One side of a welded box boom that carries a hanging robot arm. Datum: the root end's top corner; s is outwards, d is downwards.

- Length 1,720. Depth 568 at the root, tapering to 195 at s = 1,080 and level from there. Top and bottom skins are welded to its inner face.
- Lifting tubes, 70 outside, cross at (s 145, d 90) and (1,585, 110).
- Wire spool case, 18 kg, outside at (220, 290): four M8 on a 370 circle, one at (52, 212).
- The arm's first motor, 130 square and 243 long with its gear, stands below the boom at s = 1,469. It comes up inside through a round hole at s = 1,370 and out sideways.
- Cables inside must be reached by hand near (550, 170).
- Both openings take the shop's cover, 300 × 190, M6 on 278 × 168.
- Root bending 6 kN·m, shared by two sides.

Make 20 a year.

Everything here lies in one plane, so it is a laser-cut plate of S355, 8 mm thick, with the M6 and M8 threads made in a jig.

The outline follows the bending: deep at the root and shallow where only the arm hangs. Half the root moment on this plate alone gives 3×10⁶ / (8 × 568² / 6) = 7 MPa, so 8 mm is there for stiffness and for thread.

Both windows are 256 × 146 mm with 20 mm corners, which leaves each cover a 22 mm lap. The motor, 243 × 130 mm, passes through lying down. At that window only 24.5 mm of plate remains above and below. The boom's skins are welded along just there and back up those strips, and so I centre the window in the depth.

The lifting holes are 71 mm, for tubes that slide through both sides before they are welded. A hot-finished 70 mm tube may be 1% over size, which is 70.7 mm, and a hole of 70.1 mm would be 0.6 mm too small for it. Round a tube of nominal size the gap is 0.5 mm, which the fillet weld closes. I ask the designer of the opposite side for the same 71 mm.

The model, in CadQuery:

```python
"""Boom left. X runs towards the root and Y up: X = -480 - s and Y = 3140 - d from the brief's datum. Z = 0 is the outer face."""

import cadquery as cq

SKIM = 2  # milled off the seats of a frame, after welding and vibratory stress relief

BLOCK_H = 60
COL_FRONT = -350
SLING_D = 70
BOOM_SLINGS = [(-2065, 3030), (-625, 3050)]
COVER_LAP = 22
PAD_T = 25
SADDLE_T = 24
FACED_T = 25 - SKIM
RAIL_Y = COL_FRONT - PAD_T
SADDLE_Y = RAIL_Y - BLOCK_H + SKIM
ROOT_Y = SADDLE_Y - SADDLE_T - FACED_T
BOOM_TIP, BOOM_KINK, BOOM_TOP, BOOM_UNDER, BOOM_ROOT_LOW, SKIN = -2200, -1560, 3140, 2945, 2572, 8
J1_Y = -1850
HAND_SIZE, HAND_SPOTS = (300, 190), [(-1030, 2970), (J1_Y, (BOOM_TOP + BOOM_UNDER) / 2)]  # for the cables, and to lift the J1 motor out
SPOOL_SPOT = (-700, 2850)

boom_side = (
    cq.Workplane("XY")
    .polyline([(BOOM_TIP, BOOM_TOP), (BOOM_TIP, BOOM_UNDER), (BOOM_KINK, BOOM_UNDER), (ROOT_Y, BOOM_ROOT_LOW), (ROOT_Y, BOOM_TOP)])
    .close()
    .extrude(SKIN)
    .faces(">Z")
    .workplane(origin=(0, 0, 0))
    .pushPoints(BOOM_SLINGS)
    .hole(SLING_D + 1)  # hot-finished tube may be 1% over size
)

# The windows and the tapped holes under the covers
windows = (
    cq.Workplane("XY")
    .pushPoints(HAND_SPOTS)
    .box(HAND_SIZE[0] - 2 * COVER_LAP, HAND_SIZE[1] - 2 * COVER_LAP, SKIN, centered=(True, True, False))
    .edges("|Z")
    .fillet(20)
)

result = (
    boom_side.cut(windows)
    .pushPoints(HAND_SPOTS)
    .rect(HAND_SIZE[0] - COVER_LAP, HAND_SIZE[1] - COVER_LAP, forConstruction=True)
    .vertices()
    .hole(6)
    .center(*SPOOL_SPOT)
    .polarArray(370 / 2, 25, 360, 4)
    .hole(8)
)
```
